Over the right front wheel of a tractor we need a side cover that closes the bay beside the coolers. The wheel steers and rocks under it, and must never touch it.

Datum: the ground under the rear axle; x right, y forward, z up. At any lock and axle swing, the tyre stays within 886 mm of y 2,950, z 713, seen from the side. The door behind ends at y 2,196, the nose panel ahead starts at y 3,708, and the bonnet above starts at z 1,925. Supports with M8 threads meet the inside at z 1,887 (x 834, y 2,290; x 790, y 3,000; x 744, y 3,640) and at z 1,440 (x 817, y 2,255; x 723, y 3,650). A stop button with a 22 mm stud goes in at y 2,450, z 1,780, and will be struck by hand.

Expect thrown mud, and air from -10 to 40 °C. Quantity: 150 a year.

The arch comes first. A radius of 920 mm about the wheel's centre leaves 34 mm beyond the tyre's reach and puts the top of the arch at z 1,633. Above it a band 284 mm high remains, up to the edge at z 1,917, and the three upper screws hold this band.

Beside the arch the panel runs down in two legs to z 1,300. They narrow to about 34 and 42 mm at the tips, so each has a screw higher up at z 1,440, where it is wider. The tips are the weakest places.

The material is 6 mm ABS, vacuum-formed and then routed, since the arch would need a costly tool in pressed steel. Over the 1,395 mm between the lower screws, 30 K moves it 1,395 × 0.00009 × 30 = 3.8 mm, and 13 mm holes for the M8 screws allow 5. The button's hole is 22.5 mm, at a place where the panel is still about 430 mm high.

The model, in CadQuery:

```python
"""Right wing."""

import math
import cadquery as cq

Z = cq.Vector(0, 0, 1)
WHEELBASE = 2950
FRONT_Z = 1426 / 2  # 420/85R28
SKIN = 6
BELT = 1925  # lower edge of the top shell
SEAM = 8
SHELL_ROWS = [  # y, half width
    (-900, 1168), (-450, 1168), (100, 1168), (520, 1168),
    (1000, 1095), (1500, 955), (2000, 865),
    (2600, 820), (3400, 770), (4250, 690)]
HOOD_END = 2200
FLANK_TOP, FLANK_BOTTOM, FLANK_TUCK = BELT - SEAM, 740, 120
FRONT_ARCH = 920
WING_START, WING_END, CHIN = HOOD_END + SEAM, 3700, 1300
BELT_Z = BELT - 6
OUTRIGGER = 8
OUTRIGGER_Z = 1400
TAB, TAB_REACH, PAD = (36, 50, 8), 32, (30, 8)  # a tab stands on a plate, and a rubber pad lies between it and the skin
BELOW, LOW = (BELT_Z, -1), (OUTRIGGER_Z + OUTRIGGER, 1)
FIXINGS = [(2290, *BELOW), (3000, *BELOW), (3640, *BELOW), (2255, *LOW), (3650, *LOW)]
STUD = 22
SKIN_HOLE = 13
STOP_BUTTON = (2450, 1780)


def shell_row(y):
    """The half width of the shell at y, on a curve through SHELL_ROWS that never overshoots them."""
    rates = [(b[1] - a[1]) / (b[0] - a[0]) for a, b in zip(SHELL_ROWS, SHELL_ROWS[1:])]
    slopes = [rates[0], *(2 * p * q / (p + q) if p * q > 0 else 0 for p, q in zip(rates, rates[1:])), rates[-1]]
    k = max(i for i, row in enumerate(SHELL_ROWS[:-1]) if row[0] <= y)
    (start, a), (end, b) = SHELL_ROWS[k], SHELL_ROWS[k + 1]
    step = end - start
    t = (y - start) / step
    return ((1 + 2 * t) * (1 - t) ** 2 * a + t * (1 - t) ** 2 * step * slopes[k]
            + t * t * (3 - 2 * t) * b + t * t * (t - 1) * step * slopes[k + 1])


def flank_point(y, z):
    return cq.Vector(shell_row(y) - FLANK_TUCK * ((BELT - z) / (BELT - FLANK_BOTTOM)) ** 2, y, z)


def normal_of(y, z):
    along = flank_point(y + 1, z) - flank_point(y - 1, z)
    up = flank_point(y, z + 0.001) - flank_point(y, z - 0.001)
    return along.cross(up).normalized()


def under(y, z, depth):
    """The point of the section at y that lies depth under the surface."""
    n = normal_of(y, z)
    return flank_point(y, z) - cq.Vector(n.x, 0, n.z) * (depth / (1 - n.y ** 2))


def stations(start, end):
    count = max(round((end - start) / 90), 4)
    return [start + (end - start) * k / count for k in range(count + 1)]


def flank_section(y, depth, low):
    right = [under(y, low + (BELT + 60 - low) * k / 6, depth) for k in range(7)]
    left = [cq.Vector(-p.x, p.y, p.z) for p in reversed(right)]
    return cq.Wire.assembleEdges([
        cq.Edge.makeSpline(right, parameters=list(range(7))),
        cq.Edge.makeLine(right[-1], left[0]),
        cq.Edge.makeSpline(left, parameters=list(range(7))),
        cq.Edge.makeLine(left[-1], right[0]),
    ])


def flank_body(depth, start, end):
    return cq.Solid.makeLoft([flank_section(y, depth, FLANK_BOTTOM - 80) for y in stations(start - 90, end + 90)])


def on_flank(y, z):
    """A plane on the skin whose normal points outwards; its y points up."""
    n = normal_of(y, z)
    return cq.Plane(origin=flank_point(y, z), xDir=Z.cross(n), normal=n)


def fixing(y, face, way):
    """Where a screw goes through the panel, so that its tab stands on the plate's face."""
    z = face + way * TAB_REACH
    for _ in range(4):
        place = on_flank(y, z)
        feet = [place.toWorldCoords((0, -way * TAB_REACH, -SKIN - PAD[1] - back)).z for back in (0, TAB[2])]
        z += face - way * min(way * foot for foot in feet)
    return place


# The panel as seen from the side, cut out for the wheel arch
side_view = (
    cq.Workplane("YZ")
    .polyline([(WING_START, CHIN), (WING_END, CHIN), (WING_END, FLANK_TOP), (WING_START, FLANK_TOP)])
    .close()
    .extrude(1500)
    .cut(cq.Workplane("YZ").center(WHEELBASE, FRONT_Z).circle(FRONT_ARCH).extrude(1500))
)

result = (
    cq.Workplane(obj=flank_body(0, WING_START, WING_END))
    .intersect(side_view)
    .cut(cq.Workplane(obj=flank_body(SKIN, WING_START, WING_END)))
)

skin_holes = [(fixing(*at), SKIN_HOLE) for at in FIXINGS] + [(on_flank(*STOP_BUTTON), STUD + 0.5)]
for place, diameter in skin_holes:
    result = result.cut(cq.Workplane(place).workplane(offset=0.5).circle(diameter / 2).extrude(-(SKIN + 2)))
```
